Behind the cabin of a two-seat electric multirotor, an upper and a lower frame tube run aft on the centreline. This part holds them apart.

- Datum: the lower tube's axis at the post. The upper tube's axis is 729 mm straight above it.
- Lower tube: 40 mm across, rising aft at 10.3°.
- Upper tube: 36 mm across, falling aft at 19.1°.
- Both are aluminium 6061 and are joined to the post for good.
- Load: the two lower rotors can push the tubes together with up to 2,060 N.
- Propeller tips pass on both sides. Stay within 50 mm of the centreline.
- Outdoors, in light rain.
- 10 a year.

This is a slender strut, so buckling sets its size. I take its ends as pinned, which is the cautious case.

A 20 x 1.5 mm tube has a second moment of area of 3,750 mm⁴. It buckles at π² x 69,000 x 3,750 / 729² = 4.8 kN, 2.3 times the load. A 16 x 1.5 tube would buckle at 2.3 kN, which leaves almost nothing for a crooked weld. Plain stress is low: 2,060 N on 87 mm² is 24 MPa.

The material is 6061-T6, which welds to the neighbouring tubes. The post is sawn to length, and each end is notched with a hole saw at its neighbour's slope. The notches are 0.3 mm larger in diameter than the tubes, so the post drops into the jig without filing and the gap is still small enough to weld. At 20 mm across it stays well inside the room between the propellers.

The part in CadQuery (millimetres):

```python
"""Rear centre post. Its origin is the brief's datum; x runs up the post, and z aft."""

import cadquery as cq

MAIN = (40, 2)
SPINE = (36, 2.5)
STAY = (20, 1.5)
ROOT_GAP = 0.15  # a notch stands this far off the tube that it is welded to
FLOOR_Z, ROOF_Z = 320, 1305
HOOP_Y = 780
KEEL_KNEE_Z, KEEL_LEVEL_Y = 520, 1220
CENTRE_POST_Y = 1415
ROTOR_Y, LOOP_Z = 1540, 695
LOOP_HALF = 780
NOSE_Y = ROTOR_Y + LOOP_HALF
TRUSS_HALF = 76
TRUSS_TOP = LOOP_Z + TRUSS_HALF

# The straights that the post stands between, as (y, z) in the craft
KEEL = ((NOSE_Y, KEEL_KNEE_Z), (KEEL_LEVEL_Y, FLOOR_Z))
REAR_SPINE = ((NOSE_Y, TRUSS_TOP), (HOOP_Y, ROOF_Z))


def on(line, y):
    """The height of a straight at that y."""
    (y1, z1), (y2, z2) = line
    return z1 + (z2 - z1) * (y - y1) / (y2 - y1)


def notch(x, line, stock):
    """The hole saw's cut for a tube that crosses the post's axis at x."""
    (y1, z1), (y2, z2) = line
    plane = cq.Plane(origin=(x, 0, 0), xDir=(0, 1, 0), normal=(z2 - z1, 0, y2 - y1))
    return cq.Workplane(plane).circle(stock[0] / 2 + ROOT_GAP).extrude(stock[0], both=True)


length = on(REAR_SPINE, CENTRE_POST_Y) - on(KEEL, CENTRE_POST_Y)

result = (
    cq.Workplane("YZ")
    .circle(STAY[0] / 2)
    .circle(STAY[0] / 2 - STAY[1])
    .extrude(length)
    .cut(notch(0, KEEL, MAIN))
    .cut(notch(length, REAR_SPINE, SPINE))
)
```
